- Holds two solenoid valves and a small air manifold on the front of a cylinder, and swings with it.
- Datum: middle of the cylinder's front face, y along its length.
- Cylinder: 80 mm wide, with two T-slots at x ±15. M4 slot nuts sit in them at y ±113.5.
- Valves: body 38 wide and 56 long, with a coil of 32 mm and a plug of 10 mm at each end, neither of which reaches below the body. Each is held from the front by two M4 screws, at (-7, -11) and (7, 11) from its centre. One serves each end of the cylinder.
- Manifold: 20 wide, 64 long, with two M4 threads in its back, 40 mm apart.
- Mass carried: under 1 kg, shaken about once a second.
- Four a year.

With its plugs a valve is 140 mm long, so the two sit end to end at y ±76, with 12 mm between them. The plate under them measures 82 x 284 mm, so the outermost plugs overhang it by 4 mm. It is 4.76 mm aluminium 5052, laser-cut, drilled and tumbled. The thickness gives the valves' M4 threads almost seven turns, so no nuts are needed behind.

The plate's own four screws go into the slot nuts at x ±15. Two of them end up under a coil, so all four holes are countersunk and the valves go on afterwards.

The manifold's threads are in its back. A lug, 64 mm long, therefore reaches out to x -64, and its two 4.5 mm holes lie at x -52. That is 12 mm outside the cylinder's flank, where a key can reach the screws from behind.

CAD program (CadQuery, mm):

```python
"""Valve carrier."""

import cadquery as cq

BOTH = (-1, 1)
STROKE = 200
GROOVE_X = 15
PLUG_L = 7
DISC_T = 3
PISTON_L = 34
BARREL_L = STROKE + PISTON_L + 2 * PLUG_L + DISC_T
GROOVE_NUT_Z = BARREL_L / 2 - 12
CARRIER_W, CARRIER_L, CARRIER_T, CARRIER_LUG = 82, 284, 4.76, (64, 64)
VALVE_X = -10
VALVE_Z = 76
VALVE_SCREW = (7, 11)
MANIFOLD_X = -52
MANIFOLD_SCREW = 20

CARRIER_SCREWS = [(a * GROOVE_X, b * GROOVE_NUT_Z) for a in BOTH for b in BOTH]
VALVE_SCREWS = [(s * VALVE_SCREW[0], s * VALVE_SCREW[1]) for s in BOTH]

lug = cq.Workplane("XY").box(*CARRIER_LUG, CARRIER_T, centered=(False, True, False)).translate((-CARRIER_LUG[0], 0, 0))

result = (
    cq.Workplane("XY")
    .box(CARRIER_W, CARRIER_L, CARRIER_T, centered=(True, True, False))
    .union(lug)
    .edges("|Z")
    .fillet(3)
    .faces(">Z")
    .workplane(origin=(0, 0, CARRIER_T))
    .pushPoints(CARRIER_SCREWS)
    .cskHole(4.5, 9, 90)
    .pushPoints([(VALVE_X + x, s * VALVE_Z + y) for s in BOTH for x, y in VALVE_SCREWS])
    .hole(4)  # M4, tapped through
    .pushPoints([(MANIFOLD_X, s * MANIFOLD_SCREW) for s in BOTH])
    .hole(4.5)
)
```
